The top of a drone's leg is an upright aluminium housing, 25 mm outside with a 20 mm bore, open at its upper rim. A 16 mm brace tube crosses it; the tube's top lies 6 mm below the rim. Inside the brace, on the housing's axis, is a plug with an M4 thread that starts 7.65 mm below the rim.

The opening needs a cover that:

- keeps spray and dirt out of the housing;
- uses that thread to draw the housing down on the brace, with 8 mm or more of an M4 x 20 screw engaged;
- stays centred and has no sharp edge for hands that lift the drone.

2,000 a year are needed.

A stepped disc does all three jobs. Its flange has the housing's 25 mm diameter and lies on the rim, so the screw's force goes straight into the wall. Below it a 19.9 mm spigot centres the lid in the bore. The spigot is 3 mm deep, which leaves 3 mm above the brace, so the lid can't land on the tube before it reaches the rim.

The flange is 2.5 mm thick. An M4 x 20 screw then reaches 17.5 mm below the rim and has 9.8 mm of thread in the plug. At the centre the lid is 5.5 mm thick, stiff enough not to dish under the screw. The hole is 4.5 mm, and the upper edge has a 1 mm bevel.

All of it is round, so it is turned from 6061 bar and anodised, like metal with like.

The model, in CadQuery:

```python
"""Housing lid."""

import cadquery as cq

CLEAR = {3: 3.4, 4: 4.5, 5: 5.5, 6: 6.4, 8: 8.4}  # ISO 273 clearance holes
HOUSING_D = 25
HOUSING_BORE = 20
LID_T = 2.5

LID_OUTSIDE = [
    (HOUSING_BORE / 2 - 0.55, -3),
    (HOUSING_BORE / 2 - 0.05, -2.5),
    (HOUSING_BORE / 2 - 0.05, 0),
    (HOUSING_D / 2, 0),
    (HOUSING_D / 2, LID_T - 1),
    (HOUSING_D / 2 - 1, LID_T),
]
points = [(CLEAR[4] / 2, -3), *LID_OUTSIDE, (CLEAR[4] / 2, LID_T)]

result = (
    cq.Workplane("XZ")
    .polyline(points)
    .close()
    .revolve(360, (0, 0, 0), (0, 1, 0))
)
```
